Please design the piece that holds a servomotor 155 mm off a gear housing, face to face.

Housing side, which is the datum: an 80 mm bore, at least 12 deep, and six M8 threads, 18 deep, on a 134 circle. A cable way 110 across opens in the same face, 135 mm from the bore's axis, and must stay open. A conduit 64 across rises from it and leans away: 136 mm up, its near side is 117 mm from the bore's axis. Grease behind the face must stay there.

Motor side: 180 mm square flange, 114.3 spigot, 4 high, four M12 screws on a 200 circle. The motor weighs 34 kg, its centre about 130 mm beyond its flange, and may hang sideways.

The motor's pinion, up to 56 across above the face and 45 below, runs down through the piece. It carries a sealed bearing, 75 outside and 16 wide, which sits 2 to 18 mm above the datum, comes in with the motor and needs a seat. Teeth 62 mm below the datum push sideways with 3.3 kN at peak. 180 a year.

Two flanges of different size on a tube suit a sand casting round one core. Aluminium A356 keeps the weight down, and both ends and the whole bore are then turned.

The tube is 104 outside and 77 inside, so the 75 mm bearing passes down to its seat in the foot. That seat is 30 mm long and has a shoulder 2 mm below the bearing, which can therefore float along it. The motor's weight and about 1.5 kN of the tooth force, which reaches its flange, bring some 330 N m at the foot: 4 MPa in the tube.

The foot is 156 across and stops 2 mm short of the cable way. Its spigot has an O-ring groove against the grease, and the sealed bearing closes its bore. The upper flange is 230 across, with about 21 mm of thread for the M12 screws. It hangs 35 mm over the cable way, but clears the conduit by about 2 mm. It would hide the foot's screws, so six 15 mm holes through it let screws and key down to them.

CAD program (CadQuery, mm):

```python
"""Motor neck."""

import cadquery as cq

PILOT_PLAY = 0.06
SNUG = 0.005
CLEAR = {8: 9}

NECK_LENGTH = 155
NECK_FOOT = 14
NECK_CIRCLE = 134
MOTOR_SPIGOT = 114.3
MOTOR_CIRCLE = 200
MOTOR_SCREW = 12
PINION_SEAT_R = 37.5 + 2 * SNUG
PINION_SEAT_END = 30
PILOT_R = 40 - PILOT_PLAY / 2
SPIGOT_R = MOTOR_SPIGOT / 2
MOTOR_NECK = [(33, -10), (PILOT_R - 1, -10), (PILOT_R, -9), (PILOT_R, -7), (37.6, -7), (37.6, -3), (PILOT_R, -3),
              (PILOT_R, 0), (78, 0), (78, 15), (52, 19),
              (52, 128), (115, 136), (115, NECK_LENGTH), (SPIGOT_R + 0.5, NECK_LENGTH), (SPIGOT_R, NECK_LENGTH - 0.5),
              (SPIGOT_R, NECK_LENGTH - 5), (38.5, NECK_LENGTH - 5), (38.5, PINION_SEAT_END + 4),
              (PINION_SEAT_R, PINION_SEAT_END), (PINION_SEAT_R, 0), (33, 0)]

neck = cq.Workplane("XZ").polyline(MOTOR_NECK).close().revolve(360, (0, 0), (0, 1))
neck = neck.edges("%CIRCLE").filter(lambda e: abs(e.radius() - 52) < 0.01).fillet(5)
neck = neck.edges("%CIRCLE").edges(">Z").filter(lambda e: abs(e.radius() - 115) < 0.01).fillet(3)

# motor flange
top = cq.Workplane("XY", origin=(0, 0, NECK_LENGTH))
neck = neck.copyWorkplane(top).polarArray(MOTOR_CIRCLE / 2, 45, 360, 4).hole(MOTOR_SCREW, 23)
neck = neck.copyWorkplane(top).polarArray(NECK_CIRCLE / 2, 30, 360, 6).hole(15, NECK_LENGTH - NECK_FOOT)  # ways for screws and key

# foot
foot = cq.Workplane("XY", origin=(0, 0, NECK_FOOT))
neck = neck.copyWorkplane(foot).polarArray(NECK_CIRCLE / 2, 30, 360, 6).hole(CLEAR[8], NECK_FOOT)

result = neck
```
